This rail steers the moving bridge of a measuring machine on air pads; 300 are needed a year. Measured from the middle of its top face, two 64 mm pads run on top with up to 670 N each. Opposed 50 mm pads press on both sides, 34 mm left and right and 28 mm down, with 210 N. Two 40 mm pads press upwards with 210 N each on a downward face 56 mm down, centred 12.5 mm to the left.

The base's machined ledge lies 155 mm down and reaches from the middle line to 66 mm right. It ends 74 mm short of the rail's rear end, over a bay for the motor. A scale and two side-sensing switches need a true vertical face that looks left, 9 mm to the right and about 92 mm down. The bridge slides on from the rear. It moves 568 mm, its stopping piece is 272 mm long, and a 30 mm buffer stands in at each end. Each buffer sits in a block that two M6 screws hold to the rail's end, 22 mm to the right, 45 and 135 mm down. The air is dusty and the rail uncovered.

Stroke, stopping piece and buffers add up to 568 + 272 + 60 = 900 mm. The same section is needed all along, so I extrude it in 6061 with stock on the ways, then mill, hard-anodise and lap them.

The head is 68 mm wide and 56 mm deep. It overhangs its web to the left, which gives the 40 mm pads a lip to press on. The web stands to the right, behind the scale, and ends in a 16 mm thick foot. Two voids save metal and leave 10 mm at the top, sides and lip of the head.

A raised land carries scale and switches, so only 20 mm of height needs cutting true to the ways. Eight M8 screws hold the foot at 110 mm pitch. A round dowel hole in front locates it; a slot behind forgives pitch error. The rear edges of top, sides and the lip's underside have a 1 mm bevel, so that their pads enter without being scratched. Under the lip a sharp edge would score the 40 mm pads as the bridge slides on. They reach 7.5 mm to the right, so the bevel there runs to 9 mm, where the web's fillet begins.

The model, in CadQuery:

```python
"""Guide."""

import math
import cadquery as cq

LEFT = (-1, 0, 0)
SIDES = (-1, 1)
Y_TRAVEL = 508
BASE_D = 960
GUIDE_W = 68
GUIDE_H = 155
TRIP, OVERRUN, GIVE = 2, 30, 30
STROKE = Y_TRAVEL + 2 * OVERRUN  # from buffer to buffer
WAY_LEAD_IN = 1
SWITCH_L = 28
SWITCH_PITCH = 12
SWITCH_EYE = 8
COARSE = {3: 0.5, 6: 1}
CLEARANCE = {8: 9}
POINT = math.tan(math.radians(31))  # height of a 118 degree drill point over its radius
LEAD_IN = 0.5


def tapped(m, depth, way, spots):
    """Blind tapped holes that start at the spots of a face that looks toward way."""
    pitch = COARSE[m]
    r = (m - pitch) / 2
    drill_depth = depth + 3 * pitch
    hole = (
        cq.Workplane("XZ")
        .polyline([(0, 0), (m / 2, 0), (m / 2, -depth), (r, -depth), (r, -drill_depth), (0, -drill_depth - POINT * r)])
        .close()
        .revolve(360, (0, 0), (0, 1))
        .val()
    )
    return [hole.moved(cq.Plane(origin=spot, normal=way).location) for spot in spots]


END_BLOCK_L = 30
GUIDE_L = BASE_D - 2 * END_BLOCK_L
GUIDE_FLANGE, GUIDE_SCREW_X = 66, 50  # from the guide's middle
GUIDE_SCREW_YS, GUIDE_DOWEL_YS = range(65, 836, 110), (120, 780)


def corners_of(x, y):
    return [(x[0], y[0]), (x[1], y[0]), (x[1], y[1]), (x[0], y[1])]


DOWEL_FIT, DOWEL_SLIDE, DOWEL_SLOT_DEPTH = 6.03, 2, 11

HEAD_H, WEB_X, FLANGE_T = 56, 10, 16  # the guide's head, the outer face of its web, its foot
LAND_X, LAND_Z = WEB_X - 1, (-103, -83)  # a raised land, cut true to the ways, carries the scale and the switches
Y_SWITCH_Z = -93
BLOCK_SCREW_ZS = (-45, -135)
BLOCK_SCREW_X = 22
KEEPER_L = GUIDE_L - STROKE - 2 * GIVE

# from the middle of the travel to the middle of a switch
Y_SWITCH_YS = [s * ((Y_TRAVEL + KEEPER_L + SWITCH_L) / 2 + TRIP - SWITCH_EYE) for s in SIDES]
# corners (x, z) or (x, z, radius)
GUIDE_SECTION = [(-GUIDE_W / 2, 0, 1), (GUIDE_W / 2, 0, 1), (GUIDE_W / 2, FLANGE_T - GUIDE_H, 4), (GUIDE_FLANGE, FLANGE_T - GUIDE_H, 1), (GUIDE_FLANGE, -GUIDE_H, 1), (WEB_X, -GUIDE_H, 1),
                 (WEB_X, LAND_Z[0] - 1), (LAND_X, LAND_Z[0]), (LAND_X, LAND_Z[1]), (WEB_X, LAND_Z[1] + 1), (WEB_X, -HEAD_H, 1), (-GUIDE_W / 2, -HEAD_H, 1)]
GUIDE_VOIDS = [[(-24, -10), (24, -10), (24, -34), (8, -34), (-2, -46), (-24, -46)], corners_of((20, 28), (-120, -60))]
GUIDE_DOWEL, GUIDE_SLOT = [(GUIDE_SCREW_X, y - BASE_D / 2, -GUIDE_H) for y in GUIDE_DOWEL_YS]

guide = cq.Workplane("XZ").polyline([corner[:2] for corner in GUIDE_SECTION]).close().extrude(GUIDE_L / 2, both=True)
for radius in (1, 4):
    guide = (
        guide.edges("|Y")
        .filter(lambda e: (round(e.Center().x, 3), round(e.Center().z, 3), radius) in GUIDE_SECTION)
        .fillet(radius)
    )
for void in GUIDE_VOIDS:
    guide = guide.cut(cq.Workplane("XZ").polyline(void).close().extrude(GUIDE_L / 2, both=True).edges("|Y").fillet(3))

# lead-ins at the rear end: the top, the underside of the lip as far as the web's fillet, and the sides
end = GUIDE_L / 2
for z, inward, length in [(0, -WAY_LEAD_IN, GUIDE_W), (-HEAD_H, WAY_LEAD_IN, WEB_X - 1 + GUIDE_W / 2)]:
    guide = guide.cut(
        cq.Workplane("YZ", origin=(-GUIDE_W / 2, 0, 0))
        .polyline([(end, z), (end, z + inward), (end - WAY_LEAD_IN, z)])
        .close()
        .extrude(length)
    )
for s in SIDES:
    x = s * GUIDE_W / 2
    guide = guide.cut(
        cq.Workplane("XY", origin=(0, 0, -HEAD_H))
        .polyline([(x, end), (x - s * WAY_LEAD_IN, end), (x, end - WAY_LEAD_IN)])
        .close()
        .extrude(HEAD_H)
    )

# dowel slot, dowel hole and screw holes in the foot
guide = guide.cut(
    cq.Workplane("XY", origin=GUIDE_SLOT).slot2D(DOWEL_SLIDE + DOWEL_FIT, DOWEL_FIT, 90).extrude(DOWEL_SLOT_DEPTH)
)
guide = guide.cut(
    cq.Workplane("XY", origin=(GUIDE_SCREW_X, -BASE_D / 2, -GUIDE_H))
    .pushPoints([(0, y) for y in GUIDE_SCREW_YS])
    .circle(CLEARANCE[8] / 2)
    .extrude(FLANGE_T)
)
guide = guide.cut(cq.Workplane("XY", origin=GUIDE_DOWEL).circle(DOWEL_FIT / 2).extrude(FLANGE_T))
guide = guide.cut(
    cq.Workplane(obj=cq.Solid.makeCone(DOWEL_FIT / 2 + LEAD_IN, DOWEL_FIT / 2, LEAD_IN, cq.Vector(*GUIDE_DOWEL), cq.Vector(0, 0, 1)))
)

# tapped holes for the switches and the end blocks
GUIDE_HOLES = [
    *tapped(3, 7, LEFT, [(LAND_X, y + s * SWITCH_PITCH / 2, Y_SWITCH_Z) for y in Y_SWITCH_YS for s in SIDES]),
    *[hole for s in SIDES for hole in tapped(6, 14, (0, s, 0), [(BLOCK_SCREW_X, s * GUIDE_L / 2, z) for z in BLOCK_SCREW_ZS])],
]
for hole in GUIDE_HOLES:
    guide = guide.cut(cq.Workplane(obj=hole))

result = guide
```
